A camera head weighing up to 2.4 kg with its camera turns on this fixed spindle, standing or hung from a ceiling. The load on it is 1.03 N m of tipping moment plus the weight, at 10°/s, indoors.

Heights are above the mounting surface, in mm. The plastic base offers a boss 21 across with its top at 9.4 and a socket down to 6: an 8.05 mm square with its corners cut to 10.05. An M5 × 12 screw with a 15 mm washer comes up from below and seats at 6. A plastic gear lies round the boss; its web ends at 9.3 inside a 26 mm well, and the spindle must keep it down. Two 6800 bearings (10 × 19 × 5, inner ring 12.9 across) sit at 12.5–17.5 and 19–24. They must not slide off the top when the head hangs. Quantity is 20,000 a year.

Two bearing seats on one axis call for turning. Aluminium 6061-T6 is strong enough: at the lower seat, where the 10 mm journal is bored for M5, 1.03 N m over a section modulus of 92 mm³ gives 11 MPa.

A 25 mm flange stands on the boss and reaches over the gear's web with 0.1 mm to spare. Above it a 12.4 mm shoulder touches only the lower bearing's inner ring. A groove 9.6 mm across at height 24 takes a standard circlip, which keeps both bearings on when the head hangs.

Below the flange an 8 mm square, milled after turning, stops the spindle turning in its socket. It ends at height 6, level with the washer's seat. The screw thus pulls the washer against metal, and the plastic does not creep under its load. The thread is 13 mm deep, and the tapping drill runs right through.

The model, in CadQuery:

```python
"""Spindle. In the product's heights; its square stands in the base, and one screw from below holds it."""

import cadquery as cq

LEAD_IN = 0.3
M5, M5_PITCH = 5, 0.8
BASE_BOSS_TOP = 9.4
WASHER_SEAT_Z = 6
PAN_BEARING = (10, 19, 5, 12.9)  # 6800: bore, outside, width, inner ring
PAN_BEARING_ZS = (12.5, 19)
HUB_TOP = PAN_BEARING_ZS[1] + PAN_BEARING[2]
SPINDLE_TOP, SPINDLE_SHOULDER_D, SPINDLE_FLANGE_D, SPINDLE_FLANGE_TOP = 26.3, 12.4, 25, 11.8
SPINDLE_SQUARE, SPINDLE_THREAD_L = 8, 13
CLIP_GROOVE_D = 9.6
CLIP_GROOVE_W = 1.1


def turned(*points):
    """A solid of revolution about z from (radius, z) points."""
    return cq.Workplane("XZ").polyline(points).close().revolve(360, (0, 0, 0), (0, 1, 0))


seat, flange = PAN_BEARING[0] / 2, SPINDLE_FLANGE_D / 2
spindle = turned((0, BASE_BOSS_TOP), (flange, BASE_BOSS_TOP), (flange, SPINDLE_FLANGE_TOP - LEAD_IN), (flange - LEAD_IN, SPINDLE_FLANGE_TOP),
                 (SPINDLE_SHOULDER_D / 2, SPINDLE_FLANGE_TOP), (SPINDLE_SHOULDER_D / 2, PAN_BEARING_ZS[0]), (seat, PAN_BEARING_ZS[0]), (seat, HUB_TOP),
                 (CLIP_GROOVE_D / 2, HUB_TOP), (CLIP_GROOVE_D / 2, HUB_TOP + CLIP_GROOVE_W), (seat, HUB_TOP + CLIP_GROOVE_W), (seat, SPINDLE_TOP - LEAD_IN),
                 (seat - LEAD_IN, SPINDLE_TOP), (0, SPINDLE_TOP))
square = (
    turned((0, WASHER_SEAT_Z), (seat - LEAD_IN, WASHER_SEAT_Z), (seat, WASHER_SEAT_Z + LEAD_IN), (seat, BASE_BOSS_TOP), (0, BASE_BOSS_TOP))
    .intersect(cq.Workplane("XY").box(SPINDLE_SQUARE, SPINDLE_SQUARE, SPINDLE_TOP, centered=(True, True, False)))
)
thread = cq.Workplane("XY", origin=(0, 0, WASHER_SEAT_Z)).circle(M5 / 2).extrude(SPINDLE_THREAD_L)

result = (
    spindle.union(square)
    .faces(">Z").workplane(origin=(0, 0, SPINDLE_TOP)).hole(M5 - M5_PITCH)
    .cut(thread)
)
```
